A hinged bar on a sheet loader lifts one edge of the top sheet, once a minute for 20,000 hours. Each of its two hinges needs a bearing, so 240 a year.

The hinge's fixed half is a pair of 5 mm steel plates with 18 mm bores in line, their outer faces 34 mm apart. The moving half is a pair of levers outside them, whose inner faces are 40.6 mm apart. A plated steel pin of 11.9 mm diameter runs through both levers. Everything is symmetric about the middle plane. The hinge turns 18° and back under up to 1 kN. Nobody will grease it on schedule, though there is oil mist about. The levers must not rub on the fixed plates.

Slow rocking with little grease suits phosphor bronze on steel. One long bush through both plates does more than two short ones: 1,000 N / (12 x 39.6 mm) is only 2.1 MPa, and a single bore is in line with itself.

The bush is 39.6 mm long, so it stands 2.8 mm proud of each plate. The levers meet bronze there instead of the plates, with 0.5 mm of play on each side.

Outside it measures 18.05 mm, which makes it a press fit in the 18 mm bores. Pressing can close the 12 mm bore by as much as 0.05 mm, and the 11.9 mm pin still turns freely.

It is turned and reamed in one chucking, so that bore and outside are concentric, then parted off and faced. Chamfers of 0.5 mm guide it into the plates and the pin into the bush.

The model, in build123d:

```python
"""Peel bush. One end lies on z = 0, so the hinge's middle plane is at z = 19.8."""

import math
from build123d import *

BAR = 40
PEEL_PIN_D = 12
PEEL_BUSH_D = 18


def joined(arcs):
    """The face inside a row of corners and arcs (start, middle, end), with straight lines between them."""
    edges = []
    for (a, m, b), (following, _, _) in zip(arcs, arcs[1:] + arcs[:1]):
        if (b - a).length > 1e-6:
            edges.append(Edge.make_three_point_arc(a, m, b))
        if (following - b).length > 1e-6:
            edges.append(Edge.make_line(b, following))
    return Face(Wire(edges))


def outline(*corners):
    """A face through corners (x, y), rounded where they are (x, y, radius)."""
    points, arcs = [Vector(c[0], c[1]) for c in corners], []
    for k, (p, c) in enumerate(zip(points, corners)):
        if len(c) < 3:
            arcs.append((p, p, p))
            continue
        a, b = (points[k - 1] - p).normalized(), (points[(k + 1) % len(points)] - p).normalized()
        half = math.acos(a.dot(b)) / 2
        arcs.append((p + a * (c[2] / math.tan(half)), p + (a + b).normalized() * (c[2] / math.sin(half) - c[2]), p + b * (c[2] / math.tan(half))))
    return joined(arcs)


def chamfered(profile):
    """A turned profile's corners (diameter, z) or (diameter, z, chamfer) as plain (radius, z)."""
    points, out = [Vector(c[0] / 2, c[1]) for c in profile], []
    for k, (p, c) in enumerate(zip(points, profile)):
        out += [p + (q - p).normalized() * c[2] for q in (points[k - 1], points[(k + 1) % len(points)])] if len(c) > 2 else [p]
    return [(p.X, p.Y) for p in out]


def half_section(profile):
    return Plane.XZ * outline(*chamfered(profile))


def ring(bore, d, length, edge=0.5):
    return [(bore, 0, edge), (d, 0, edge), (d, length, edge), (bore, length, edge)]


PEEL_BUSH = ring(PEEL_PIN_D, PEEL_BUSH_D + 0.05, BAR - 0.4)

with BuildPart() as p:
    revolve(half_section(PEEL_BUSH), Axis.Z)

result = p.part
```
